Tea leaves a round teapot through a spout made as two mirrored halves, and this is the left one; 1,000 a year are wanted. It meets its twin on the pot's middle plane and encloses a 133 mm² strainer that runs from 20 to 49 mm above the table, on a body 147.5 mm across that is upright from 33.3 to 43.8 mm and curves in below and above at 19.5 and 22.5 mm radius. An ornamental band butts on the spout there, leaving 21.1 mm for both halves at its lower edge and 24 mm at its upper. The pot's rim is 70 mm up and must be fillable to within 5 mm, the outlet should be smaller than the strainer, and the tip may reach 130 mm from the pot's axis.

A hollow curved spout can't come off a solid tool in one piece, but half of it can. Each half is pressed from a 0.8 mm nickel silver blank in paired dies, then trimmed. Split on the middle plane, it has no undercut. Its edge stops 0.075 mm short of that plane, which leaves 0.15 mm between the halves for solder.

The root is tall and wide enough to enclose the whole strainer, and its end is hollowed to the body. From there the passage narrows steadily to about 7.5 by 9 mm inside the pair, under 70 mm², so the outlet and not the strainer sets the flow.

A rounded ridge of 1.6 mm radius runs along the side, with flanks falling away at 32 degrees so that it presses cleanly. The end is cut back to a short hood over a pointed lip. The lip lies about 3 mm below the pot's rim and 114 mm from the axis.

The part in CadQuery (millimetres):

```python
"""Spout left."""

from math import copysign, cos, radians, sin
import cadquery as cq

WALL = 0.8  # sheet of body and spout
SPOUT_SEAM = 0.15
BOTTOM_Z = 4
BELT = 10.5  # the upright stretch under the band
REGISTER = [36, (3, 60), (2.5, -47)]  # the bottom and its step, which centres the foot ring
BOWL = [*REGISTER, (80, 19), (19.5, 58)]
SHOULDER = [(22.5, 62), (34, 28)]
SPOUT = [(59, 54, 63, 18, 8.5, 13.5), (65, 57, 75, 20, 10.5, 13.5), (71, 60, 85, 27, 11.5, 13.2), (77, 63.5, 90.5, 37.5, 11.2, 12.2),
         (83, 67, 94, 49.5, 8.3, 10.2), (89, 70.5, 98, 58, 6, 8.2), (95, 73, 102.5, 62.5, 4.8, 6.7), (101, 74.3, 107, 65, 4, 5.6),
         (107.5, 73, 111.5, 66.3, 2.4, 4.8), (114, 71.5, 116, 66.8, 2, 4.2)]
RIDGE_R, RIDGE_BELOW, RIDGE_ABOVE = 1.6, 32, 32  # the flanks fall away at these angles
MOUTH_CUT = [(103.5, 76), (107, 70.8), (116, 65.6)]  # side view: down the hood, then along the pouring lip


def way(angle):
    return cq.Vector(cos(radians(angle)), sin(radians(angle)))


def pot():
    """The body as a solid: what the fittings are hollowed to."""
    at, heading = cq.Vector(0, BOTTOM_Z), 0
    profile = cq.Workplane("XZ").moveTo(at.x, at.y)
    for step in [*BOWL, BELT, *SHOULDER]:
        if isinstance(step, tuple):
            radius, turn = step
            radius = copysign(radius, turn)
            centre = at + way(heading + 90) * radius
            middle = centre - way(heading + turn / 2 + 90) * radius
            heading += turn
            at = centre - way(heading + 90) * radius
            profile = profile.threePointArc((middle.x, middle.y), (at.x, at.y))
        else:
            at = at + way(heading) * step
            profile = profile.lineTo(at.x, at.y)
    solid = profile.lineTo(0, at.y).close().revolve(360, (0, 0, 0), (0, 1, 0))
    return solid.rotate((0, 0, 0), (0, 0, 1), 90)


def stations():
    """The spout's stations, with one more on a smooth curve between each two."""
    beyond = lambda a, b, c: [3 * p - 3 * q + r for p, q, r in zip(a, b, c)]
    rows, out = [beyond(*SPOUT[:3]), *SPOUT, beyond(*SPOUT[:-4:-1])], [SPOUT[0]]
    for four in zip(rows, rows[1:], rows[2:], rows[3:]):
        out += [[(9 * (b + c) - a - d) / 16 for a, b, c, d in zip(*four)], four[2]]
    return [(cq.Vector(*row[:2]), cq.Vector(*row[2:4]), *row[4:]) for row in out]


def spout_section(rows, k, inset):
    """Half the spout's outline at station k, from the belly over the ridge to the back, and the plane it lies in."""
    back, belly, drop, half = rows[k]
    across, before, after = back - belly, rows[max(k - 1, 0)], rows[min(k + 1, len(rows) - 1)]
    up = across.normalized()
    top, low = (inset / abs(up.cross((after[i] - before[i]).normalized()).z) for i in (0, 1))
    high, ridge, r = across.Length - top, cq.Vector(across.Length - drop, half - RIDGE_R), RIDGE_R - inset
    a, b = ridge + way(90 + RIDGE_BELOW) * r, ridge + way(90 - RIDGE_ABOVE) * r
    lower = [cq.Vector(low, 0), cq.Vector(low, a.y * (0.55 + half / 30)), a - way(RIDGE_BELOW) * ((a.x - low) * 0.3), a]
    crest = ridge + way(90) * r
    upper = [b, b + way(-RIDGE_ABOVE) * ((high - b.x) * 0.6), cq.Vector(high, b.y * 0.4), cq.Vector(high, 0)]
    plane = cq.Plane((belly.x, SPOUT_SEAM / 2, belly.y), (up.x, 0, up.y), (-up.y, 0, up.x))
    return lower, crest, upper, plane


def make_spout_left():
    rows, walls = stations(), []
    for k in range(len(rows)):
        lower, crest, upper, plane = spout_section(rows, k, 0)
        in_lower, in_crest, in_upper, _ = spout_section(rows, k, WALL)
        wall = (
            cq.Workplane(plane)
            .bezier(lower)
            .threePointArc(crest, upper[0])
            .bezier(upper)
            .lineTo(in_upper[-1].x, 0)
            .bezier(in_upper[::-1])
            .threePointArc(in_crest, in_lower[-1])
            .bezier(in_lower[::-1])
            .close()
        )
        walls.append(wall.val())
    mouth = (
        cq.Workplane("XZ")
        .polyline([*MOUTH_CUT, (120, MOUTH_CUT[0][1])])
        .close()
        .extrude(10, both=True)
    )
    return cq.Workplane(obj=cq.Solid.makeLoft(walls)).cut(pot()).cut(mouth)


result = make_spout_left()
```
